Fixed in the mouth of a 32 × 0.8 mm tube, this sleeve guides a sliding tube of 25.14 mm and seats the ring that grips it; 50,000 a year are needed for outdoor light stands. From the mouth as datum, the outer tube has two opposed 7 mm holes 6.3 mm down and, at right angles to them, two notches 5 mm wide and 8.5 mm deep. Above the mouth a collar with a 35.4 mm bore and an inward thread ridge of 0.85 mm, 3 mm pitch and 30 degree flanks is tightened with 3 N m, pressing down a split ring that tapers at 16 degrees a side from 30 mm across at 12 mm to 27.2 mm at 7 mm; from below, a stop ring of 30.1 mm outside and 25.9 mm inside diameter strikes the sleeve with up to 200 N.

The sleeve has to stay put against turning, sinking and lifting, without a separate fastener. I mould it in PA6 in split cavities, with its 35 × 3 mm thread.

- Sinking: a shoulder covers the tube's edge.
- Turning: two keys, 4.7 mm wide and 8 mm long, sit in the notches. Each takes 3,000 / (2 × 15.6) = 96 N, or 15 MPa on the 0.8 mm wall.
- Lifting: two 6.2 mm pips enter the holes by 0.8 mm. They sit on tongues 22 mm long, which bend by roughly 0.8% strain as the sleeve snaps in. The sliding tube then leaves them only about 0.3 mm to move, so they cannot come out.

The spigot is 30.1 mm across and 40 mm long, with four ribs that crush in the 30.4 mm bore and take up the play. Its end is the ledge for the stop ring. The seat has the ring's 16 degrees, with a well below it so that the ring can sink as it wears.

CAD program (CadQuery, mm):

```python
"""Upper sleeve."""

from math import radians, tan
import cadquery as cq

DRAFT = 0.6
SLOPE = tan(radians(DRAFT))
MIDDLE_D = 32
TOP_D = 25
TUBE_WALL = 0.8
SPIGOT_GAP = 0.15  # a side, round a moulding in a raw tube's bore
CRUSH_RIBS, CRUSH_R, CRUSH_TIGHT, CRUSH_LEAD = 4, 1, 0.05, 3  # ribs that take up this gap
THREAD, PITCH, TURNS, FLANK = 5, 3, 3, 30  # moulded trapezoidal thread 35 x 3
THREAD_LOW = 1.5
THREAD_DEPTH = 0.85
THREAD_CREST = 0.9
SLEEVE_H = 12
SLEEVE_FLOOR = 2
SPIGOT_L = 40
GUIDE_GAP = 0.3
SEAT_ANGLE = 16
SEAT_LOW = 7.5
RING_CREST = 16.5
RING_T = 3.8
PIP_D = 6.2
PIP_H = 0.8
PIP_DROP = 6.3
KEY_W = 4.7
KEY_L = 8
TONGUE_W, TONGUE_L, TONGUE_SLOT = 8, 22, 1.3


def revolved(*profile):
    """A (radius, height) profile revolved about Z."""
    return cq.Workplane("XZ").polyline(profile).close().revolve(360, (0, 0, 0), (0, 1, 0))


def seat(r, z):
    """A point of the taper between sleeve and grip ring, round a tube of radius r."""
    return r + RING_T - (RING_CREST - z) * tan(radians(SEAT_ANGLE)), z


def thread(crest, root, low):
    """A right-hand ridge that starts on +Y at height low, and is sunk a little into the wall at its root."""
    foot = root + (root - crest) / 2
    tip = THREAD_CREST / 2
    base = tip + abs(foot - crest) * tan(radians(FLANK))
    helix = cq.Workplane(obj=cq.Wire.makeHelix(PITCH, PITCH, crest))
    turn = (
        cq.Workplane("XZ")
        .polyline([(foot, -base), (crest, -tip), (crest, tip), (foot, base)])
        .close()
        .sweep(helix, isFrenet=True)
        .rotate((0, 0, 0), (0, 0, 1), 90)
    )
    return [turn.translate((0, 0, low + k * PITCH)) for k in range(TURNS)]


def crush_ribs(bore, length):
    """Round ribs with a lead-in, which press a spigot tight in a tube's bore."""
    crest = bore + CRUSH_TIGHT
    root = crest - CRUSH_R
    rib = revolved((0, 1 - length), (CRUSH_R / 3, 1 - length), (CRUSH_R, 1 + CRUSH_LEAD - length), (CRUSH_R, 0), (0, 0)).val()
    return (
        cq.Workplane("XY")
        .polarArray(root, 180 / CRUSH_RIBS, 360, CRUSH_RIBS)
        .eachpoint(lambda loc: rib.moved(loc))
    )


inner_d = TOP_D
outer_d = MIDDLE_D

# Threaded head with a taper seat, on a spigot that snaps into the outer tube
r, bore = inner_d / 2, outer_d / 2 - TUBE_WALL
spigot, guide, root = bore - SPIGOT_GAP, r + GUIDE_GAP, r + THREAD - THREAD_DEPTH
well = seat(r, SEAT_LOW)[0] - 0.1  # room for the ring to sink as it wears

low = -PIP_DROP - PIP_D / 2  # their lower halves are lead-in ramps
pips = (
    cq.Workplane("YZ")
    .center(0, -PIP_DROP)
    .circle(PIP_D / 2)
    .extrude(outer_d, both=True)
    .intersect(revolved((spigot - 0.2, low), (bore + PIP_H, -PIP_DROP), (bore + PIP_H, 0), (spigot - 0.2, 0)))
)

# they carry the collar's torque into the tube
keys = revolved(
    (spigot - 0.2, -KEY_L), (outer_d / 2, -KEY_L), (outer_d / 2, 0), (spigot - 0.2, 0)
).intersect(cq.Workplane("XY").box(KEY_W, 2 * outer_d, 2 * KEY_L))

bush = (
    revolved((0, -SPIGOT_L), (spigot, -SPIGOT_L), (spigot, 0), (root, 0), (root, SLEEVE_H), (0, SLEEVE_H))
    .union(crush_ribs(bore, SPIGOT_L))
    .cut(revolved((0, -SPIGOT_L), (guide + SPIGOT_L * SLOPE, -SPIGOT_L), (guide, 0), (guide, SLEEVE_FLOOR), (well, SLEEVE_FLOOR),
                  seat(r, SEAT_LOW), seat(r, SLEEVE_H), (0, SLEEVE_H)))
)

# Two springy tongues carry the pips; the inner tube goes in after them and locks them in their holes
slots = (
    cq.Workplane("XY")
    .box(2 * outer_d, TONGUE_W + 2 * TONGUE_SLOT, TONGUE_L + TONGUE_SLOT, centered=(True, True, False))
    .cut(cq.Workplane("XY").box(2 * outer_d, TONGUE_W, TONGUE_L, centered=(True, True, False)))
    .translate((0, 0, -TONGUE_L - 2 * TONGUE_SLOT))
)
bush = bush.cut(slots).union(pips).union(keys)

for turn in thread(r + THREAD, root, THREAD_LOW):
    bush = bush.union(turn)

result = bush
```
